- Bottom of a drive-on platform where a 470 kg sweeping robot parks to take on water. It lies flat on paving over a gully.
- Datum: middle of the platform, x lengthwise, y across.
- Edge tubes are welded on top all round, with outer faces at x ±1,034.5 and y ±527 mm. Four more 25.4 mm wide tubes run lengthwise at y ±230 and ±489, and one at y = 0. The four carry the wheels, up to 2.3 kN each.
- Spilt water must run off between all these tubes.
- M12 ground anchors hold the platform. A 300 N push at 1.17 m height on a post at one long edge tries to tip it.
- People reach its rim when it is carried and set up.
- Outdoors, always damp. 100 a year.

The ground carries this piece over its whole area, so it needs no bending strength. It only ties the tubes together and gives the anchors a hold. A flat S235 sheet of 1.52 mm does that and weighs about 26 kg; it is laser-cut to 2,069 x 1,054 mm, flush with the edge tubes.

Nine 50 mm drain holes lie in three rows at y = 0 and ±366, so every bay has its own way out. The tube at y = 0 crosses the middle row, but leaves 12 mm open on each side.

Six 13 mm anchor holes lie at y ±455, where a washer clears the tube at ±489. The push makes 350 N m. Over the 982 mm from the far edge to the anchors that is about 360 N, shared by three.

The hands that carry the platform reach under the lower rim, which would be sharp if left as cut, so it has a 0.3 mm chamfer all round. The upper rim lies against the edge tubes and their welds, where a chamfer would spare no hand, and stays as cut. Powder coat follows after welding.

The part in build123d (millimetres):

```python
"""Platform pan. Floor of the platform; it is anchored over a gully, and spilt water leaves by the drain holes"""

from build123d import *

T15 = 1.52
EDGE_BREAK = 0.3  # ground on the cut edges of large pieces that a hand meets
SIDES = (-1, 1)  # right, left
PLATFORM_REAR, PLATFORM_FRONT, PLATFORM_HALF = -684, 1385, 527
PLATFORM_L = PLATFORM_FRONT - PLATFORM_REAR
GRATING_Y = 366
ANCHOR_HOLE = 13


def oblong(width, height, radius=0, at=(0, 0)):
    """Sketch of a rectangle with round corners."""
    with BuildSketch() as sketch:
        with Locations(at):
            RectangleRounded(width, height, radius) if radius else Rectangle(width, height)
    return sketch.sketch


def discs(diameter, points=((0, 0),)):
    with BuildSketch() as sketch:
        with Locations(*points):
            Circle(diameter / 2)
    return sketch.sketch


def along_z(sketch, z0, z1, mode=Mode.ADD):
    """Extrudes an (x, y) sketch in the piece that is being built."""
    extrude(Plane.XY.offset(z0) * sketch, amount=z1 - z0, dir=(0, 0, 1), mode=mode)


CUT = Mode.SUBTRACT


def plate(shape, t, *openings):
    """A flat piece on z = 0."""
    with BuildPart() as flat:
        along_z(shape, 0, t)
        for opening in openings:
            along_z(opening, 0, t, CUT)
    return flat.part


flat = plate(oblong(PLATFORM_L, 2 * PLATFORM_HALF), T15, discs(50, [(x, y) for x in (-700, 0, 700) for y in (-GRATING_Y, 0, GRATING_Y)]),
                          discs(ANCHOR_HOLE, [(x, s * 455) for x in (-950, 250, 950) for s in SIDES]))
side = -1  # the lower rim, which hands reach under

with BuildPart() as piece:
    add(flat)
    face = piece.faces().sort_by(Axis.Z)[-1 if side > 0 else 0]
    chamfer([edge for edge in face.edges() if not edge.is_closed], EDGE_BREAK)

result = piece.part
```
